Hold a radio receiver on edge above a drone's narrow front spine, with its antenna near the middle of the 22 mm gap between two frame plates. The spine is 5.8 mm wide and 3 mm thick. A 2.2 × 9.5 mm tapping screw comes up through it at the datum, and a Ø2.2 hole lies 5 mm further forward; a Ø3.5 post stands 6 mm behind. The receiver's board is 11 mm long, 10 mm high and 1 mm thick, weighs half a gram, and has its antenna centred 3.7 mm above the lower edge. No part sits on the lowest 2 mm. Each of the 500 craft built a year takes one.

A half-gram board at 500 a year doesn't justify a mould, so this is a small block printed in PA12.

It is 5.6 mm wide, just inside the spine, and 11 mm long like the board. It starts 3 mm behind the screw, which leaves 1.25 mm to the post. One screw would let it turn, so a Ø1.9 peg, 2.5 mm long, drops into the second hole.

The screw reaches 9.5 − 3 = 6.5 mm into the block. Its Ø1.7 pilot is 7.2 mm deep, with 1.95 mm of nylon on either side. The board's slot starts 1 mm above that, at 8.2 mm, which puts the antenna at 11.9 mm, close to the middle of the gap.

The slot is 1.3 mm wide, for board and glue, and only 1.8 mm deep, so it grips below the lowest parts. Its mouth is chamfered to guide the board in.

The part in CadQuery (millimetres):

```python
"""Receiver cradle."""

import cadquery as cq

LEAD_IN = 0.3
CRADLE_W = 5.6
CRADLE_L = 11
CRADLE_FLOOR = 8.2
CRADLE_H = 10
PEG_D, PEG_L, PEG_PITCH, PILOT_DRILL, PILOT_DEPTH = 1.9, 2.5, 5, 1.7, 7.2
RX_T = 1


def make_receiver_cradle():
    """Stands on the spine, with the screw's pilot hole at the origin and a peg beside it."""
    cradle = (
        cq.Workplane("XY")
        .center(0, PEG_PITCH / 2)
        .rect(CRADLE_W, CRADLE_L)
        .extrude(CRADLE_H)
        .edges("|Z")
        .fillet(1)
    )
    peg = (
        cq.Workplane("XY")
        .center(0, PEG_PITCH)
        .circle(PEG_D / 2)
        .extrude(-PEG_L)
        .faces("<Z")
        .edges()
        .chamfer(LEAD_IN)
    )
    pilot = cq.Workplane("XY").circle(PILOT_DRILL / 2).extrude(PILOT_DEPTH)
    slot = (
        cq.Workplane("XY", origin=(0, PEG_PITCH / 2, CRADLE_FLOOR))
        .rect(RX_T + 0.3, CRADLE_L)
        .extrude(CRADLE_H)
    )
    return (
        cradle.union(peg)
        .cut(pilot)
        .cut(slot)
        .edges("|Y and >Z")
        .filter(lambda e: abs(e.Center().x) < 1)
        .chamfer(LEAD_IN)
    )


result = make_receiver_cradle()
```
